A 20 mm pivot pin lies loose in two frame lugs under a tow tractor's nose. Find a way to keep it from turning and from working out. Measure from the pin's axis, on the outer face of the rear lug.

- The pin has a slot across its underside, directly outside that face: 3.2 mm wide, with a flat floor 7 mm from the axis.
- The lug is 40 mm wide and has two M5 threads, 18 mm below the axis and 11 mm to each side.
- A frame tube lies 33 mm below the axis.
- Bush friction tries to turn the pin with about 2.7 N·m. Along its axis there is only vibration.
- It must come off with one hand tool. Annual need: 20.

A flat plate that reaches into the slot blocks both motions at once. Sheet of 3 mm fills the 3.2 mm slot with little play, so S235 is laser-cut, tumbled and zinc plated. No bend is needed.

The plate is 40 mm wide like the lug and 20 mm high. Its upper edge stands 7.1 mm from the axis, 0.1 mm off the slot's floor, and so bites almost 3 mm into the pin. If the pin tries to turn, the floor meets that edge about 7 mm to one side: 2.7 N·m / 7 mm gives some 390 N, which two M5 screws hold easily.

The screw holes are 5.8 mm, to allow for the positions of the threads. The lower edge ends 27 mm below the axis and clears the tube by 6 mm.

The model, in build123d:

```python
"""Keeper plate. Origin on the pin's axis."""

from build123d import *

BRACKET = 3
PIVOT_D = 20
KEEPER_BITE = 3
KEEPER, KEEPER_PITCH, KEEPER_DROP = (40, 20), 22, 18
SIDES = (1, -1)  # left, right

with BuildPart() as keeper:
    with BuildSketch():
        with Locations((0, KEEPER_BITE - PIVOT_D / 2 - 0.1)):
            RectangleRounded(*KEEPER, 2, align=(Align.CENTER, Align.MAX))
        with Locations(*[(side * KEEPER_PITCH / 2, -KEEPER_DROP) for side in SIDES]):
            Circle(5.8 / 2, mode=Mode.SUBTRACT)
    extrude(amount=BRACKET)

result = keeper.part
```
